- Hand knob of a pool vacuum: on and off, 90 degrees apart, turned with wet hands at up to 3 N m.
- Datum: knob axis; heights from the cover's seal face.
- Hub below: 62 mm across, top at 19.8 mm, with a centring rib of 56.4 mm outside diameter.
- A screw head on the axis reaches 30.9 mm.
- Click spring: 3.8 mm outside, 0.5 mm wire, on an 18 mm radius; it needs a seat at 27.5 mm, inside the hub's 4.3 mm bore, whose boss is 8 mm across and reaches 29.3 mm.
- Magnet opposite, on a 19 mm radius, top at 21.8 mm; it must not escape.
- Cover wall: 107.6 mm across, up to 17 mm.
- At off, two 3 mm charging pins must be reachable on the magnet's side, 44 mm out and 9.4 mm apart. At on, a quarter turn clockwise as the hand sees it, they are covered, and two probes, 43.5 mm out and 15 mm apart, are open to the water and the lamps behind the smoked cover show. Pins and probes reach 21 mm.
- Sun, pool water; must drain.
- 20,000 a year.

The knob is handle, shutter and lid for the click parts at once. ASA keeps its colour and toughness in sunlight, and moulding gives the 2.2 mm dome with all its posts in one piece.

At 115 mm across, it reaches over the cover's wall with 1.5 mm of gap. Two upright grips, 25 mm apart, span nearly its full width. They stand 10 mm high in the middle but under 1 mm at 50 mm out, so fingers find hold only to about 30 mm out, where 3.5 mm is left. There 3 N m takes about 50 N at each end of a 60 mm couple, which a hand can still give. The band between them rises to 33.5 mm, which clears the screw head by 0.4 mm.

A single window, 21.8 mm wide, opens from 36 mm out through the rim. A quarter turn moves it from the charging pins to the probes and lamps. Inside, a ring is welded to the hub, one post seats the spring and another keeps the magnet in. A notch in the rim and two 2 mm holes let water and air pass.

The model, in CadQuery:

```python
"""Knob."""

import math
import cadquery as cq

WALL = 2.5
DRAFT = 1.0
LEAST_DRAFT = 0.6
KNOB_R = 57.5
KNOB_FROM = 11.5
KNOB_WALL = 2.2
KNOB_EDGE, KNOB_CROWN, KNOB_DISH = (53, 27.3), (35, 32.5), 28.8
GRIP_Y, GRIP_T, GRIP_Z, BAND_Z = 12.4, 2.7, 39.5, 33.5
KNOB_WINDOW, KNOB_NOTCH, KNOB_HOLE_X = (-36, 20), (18, 7), 7.4  # the window runs from this x out through the rim, down to this z
HUB_R = 31
HUB_Z = 17.3
MAGNET, MAGNET_R, MAGNET_Z = (10, 3), 19, 18.8  # potted in epoxy
DETENT_R = 18
DETENT_TOP = 27.5
CLICK_WIRE = 0.5
CLICK_SPRING_D = 3.8


def slope(angle):
    return math.tan(math.radians(angle))


def drafted(x0, x1, y0, y1, z, height, angle=DRAFT, radius=0):
    """An oblong raised from z, leaning in by the draft angle."""
    lean = abs(height) * slope(angle)
    x, y = (x0 + x1) / 2, (y0 + y1) / 2
    start = cq.Sketch().rect(x1 - x0, y1 - y0)
    end = cq.Sketch().rect(x1 - x0 - 2 * lean, y1 - y0 - 2 * lean)
    if radius:
        start = start.vertices().fillet(radius)
        end = end.vertices().fillet(radius - lean)
    return (
        cq.Workplane("XY")
        .placeSketch(start.moved(cq.Location((x, y, z))), end.moved(cq.Location((x, y, z + height))))
        .loft(ruled=True)
    )


def turned(points):
    """A profile (r, z) turned about z."""
    return cq.Workplane("XZ").polyline(points).close().revolve(360, (0, 0, 0), (0, 1, 0))


def peg(d, z0, z1, angle=LEAST_DRAFT):
    """A round boss or core pin, d across at z0 and thinner at z1."""
    return turned([(0, z0), (d / 2, z0), (d / 2 - abs(z1 - z0) * slope(angle), z1), (0, z1)])


def knob_shell(inset):
    """The knob's dished dome with the smooth band between its grips, or the room under it."""
    (edge_r, edge_z), (crown_r, crown_z) = KNOB_EDGE, KNOB_CROWN
    low = KNOB_FROM - 1 if inset else KNOB_FROM
    edge, crown = (edge_r - inset / 3, edge_z - inset), (crown_r, crown_z - inset)
    dish = (
        cq.Workplane("YZ")
        .moveTo(0, low)
        .lineTo(KNOB_R - inset, low)
        .lineTo(KNOB_R - 0.3 - inset, 23.6 - inset / 3)
        .threePointArc((KNOB_R - 1.5 - inset * 0.7, 26 - inset * 0.7), edge)
        .threePointArc((44, 30.3 - inset), crown)
        .threePointArc((18, KNOB_DISH + 1 - inset), (2, KNOB_DISH - inset))
        .lineTo(0, KNOB_DISH - inset)
        .close()
        .revolve(360, (0, 0, 0), (0, 1, 0))
    )
    bow = [(r, BAND_Z - inset - (BAND_Z - edge_z - 0.4) * (r * r - 4) / edge_r ** 2) for r in (2, 15, 30, 45, 60)]
    over_band = (
        cq.Workplane("YZ")
        .moveTo(0, BAND_Z - inset)
        .lineTo(*bow[0])
        .spline(bow[1:], includeCurrent=True)
        .lineTo(60, 45)
        .lineTo(0, 45)
        .close()
        .revolve(360, (0, 0, 0), (0, 1, 0))
    )
    lane = drafted(-70, 70, -GRIP_Y, GRIP_Y, 0, 50, LEAST_DRAFT * inset)
    band = lane.intersect(cq.Workplane("XY", origin=(0, 0, 30)).box(76, 40, 20))
    return dish.union(band).cut(over_band.intersect(lane))


def knob_notch():
    return drafted(50, 60, -KNOB_NOTCH[0] / 2, KNOB_NOTCH[0] / 2, KNOB_FROM - 1, KNOB_NOTCH[1] + 1)


def knob_window():
    return drafted(-KNOB_R - 5, KNOB_WINDOW[0], -GRIP_Y + 1.5, GRIP_Y - 1.5, 35, KNOB_WINDOW[1] - 35, radius=1.5)


def make_knob():
    """Switch knob: two grips, a window that uncovers the charging pins at off and probes and lamps at on, a drain notch and two vent holes."""
    reach = math.sqrt((KNOB_R - 2.6) ** 2 - GRIP_Y ** 2)
    blade = (
        cq.Workplane("XZ", origin=(0, GRIP_Y + 2, 0))
        .moveTo(reach, 26.8)
        .threePointArc((0, GRIP_Z), (-reach, 26.8))
        .lineTo(-reach, 24.4)
        .lineTo(reach, 24.4)
        .close()
        .extrude(4)
        .intersect(drafted(-60, 60, GRIP_Y - GRIP_T / 2, GRIP_Y + GRIP_T / 2, 24, GRIP_Z - 23))
    )
    knob = knob_shell(0).union(blade).union(blade.mirror("XZ")).cut(knob_shell(KNOB_WALL))

    # posts that shut magnet and click spring in, and the ring that is welded to the hub; its energy director is left off
    ring = turned([(HUB_R - 2.6, HUB_Z + WALL), (HUB_R - 1, HUB_Z + WALL), (HUB_R - 0.85, 30), (HUB_R - 2.75, 30)])
    magnet_post = peg(3, BAND_Z - 2, MAGNET_Z + MAGNET[1] + 0.2).translate((-MAGNET_R, 0, 0))
    r, pilot = CLICK_SPRING_D / 2, CLICK_SPRING_D / 2 - CLICK_WIRE - 0.15
    click_post = turned([(0, BAND_Z - 2), (r + 0.06, BAND_Z - 2), (r, DETENT_TOP), (pilot, DETENT_TOP),
                         (pilot - 0.5, DETENT_TOP - 1.5), (0, DETENT_TOP - 1.5)]).translate((DETENT_R, 0, 0))
    knob = knob.union(ring).union(magnet_post).union(click_post)

    knob = knob.cut(knob_window()).cut(knob_notch())
    for x in (KNOB_HOLE_X, -KNOB_HOLE_X):
        knob = knob.cut(peg(2, 35, 29).translate((x, 0, 0)))
    return knob


result = make_knob()
```
